The jet of a firefighting drone leaves through this piece, at the tip of a lance 2 m long. At 20 bar it should pass about 300 litres of water a minute as a solid, far-reaching stream; the recoil is then some 315 N. The pump on the ground can give 40 bar.

It screws into the lance's socket. Measured from the socket's end face: a plain bore of 27.3 mm to a depth of 4.5, then an M27 × 1.5 thread to 19, its 25.5 mm core hole to 26, then the waterway, 19 mm across. The seal is an O-ring 24 × 2 in the plain bore. The socket is 36 mm outside. A band clamp 16 mm wide lies centred over the joint, gripping both pieces so that neither turns. Crews carry 32 mm spanners.

The water may be dirty, and the nozzle comes off for cleaning. Keep weight down, as it hangs far out. 200 a year.

At 20 bar water leaves at 63 m/s, so 300 l/min needs about 79 mm²: a 10 mm outlet. The bore narrows from 19 to 10 mm over 24 mm of length, about 11° a side, then runs straight for 32 mm to calm the stream.

All of it is round, so it is turned from 6061-T6 bar; only the spanner flats are milled. If the outlet blocks near the ground, the pump's full 4 MPa on the 27.3 mm bore pushes with 2.3 kN, which more than 10 mm of engaged M27 thread holds easily. The O-ring sits on a 24 mm neck. That leaves 1.65 mm for a 2 mm ring, a squeeze of 17%.

The first 25 mm of the body keep the socket's 36 mm. The clamp takes 8 of these, and the 32 mm flats start at 10. Beyond, the body tapers to 26 mm to save weight. Anodising covers thread and waterway too, against galling and pitting.

CAD program (FreeCAD, mm):

```python
"""Nozzle."""

import FreeCAD as App
import Part
from FreeCAD import Vector

LEAD_IN = 0.5
WAY_D = 19
OUTLET_D = 10
FITTING_D = 36
THREAD_D = 27
THREAD_L = 13
GROOVE_D = 24
GROOVE_W = 3
NOZZLE_L = 62
NOZZLE_BODY = 25
NOZZLE_TIP_D = 26
SPANNER = 32
FLATS_FROM = 10
FLATS_TO = 22
SIDES = (1, -1)
MALE_END = [(WAY_D / 2, -GROOVE_W - THREAD_L), (THREAD_D / 2 - 1, -GROOVE_W - THREAD_L), (THREAD_D / 2, 1 - GROOVE_W - THREAD_L),
            (THREAD_D / 2, -GROOVE_W), (GROOVE_D / 2, -GROOVE_W), (GROOVE_D / 2, 0), (FITTING_D / 2 - LEAD_IN, 0), (FITTING_D / 2, LEAD_IN)]
NOZZLE_SECTION = [*MALE_END, (FITTING_D / 2, NOZZLE_BODY), (NOZZLE_TIP_D / 2, NOZZLE_L - 6), (NOZZLE_TIP_D / 2, NOZZLE_L - 1), (NOZZLE_TIP_D / 2 - 1, NOZZLE_L),
                  (OUTLET_D / 2, NOZZLE_L), (OUTLET_D / 2, 30), (WAY_D / 2, 6)]

section = [Vector(r, 0, z) for r, z in NOZZLE_SECTION]
profile = Part.Face(Part.makePolygon(section + section[:1]))
piece = profile.revolve(Vector(0, 0, 0), Vector(0, 0, 1), 360)

for s in SIDES:
    corner = Vector(s * (SPANNER + FITTING_D) / 2 - FITTING_D / 2, -FITTING_D / 2, FLATS_FROM)
    piece = piece.cut(Part.makeBox(FITTING_D, FITTING_D, FLATS_TO - FLATS_FROM, corner))

result = piece
Part.show(result)
```
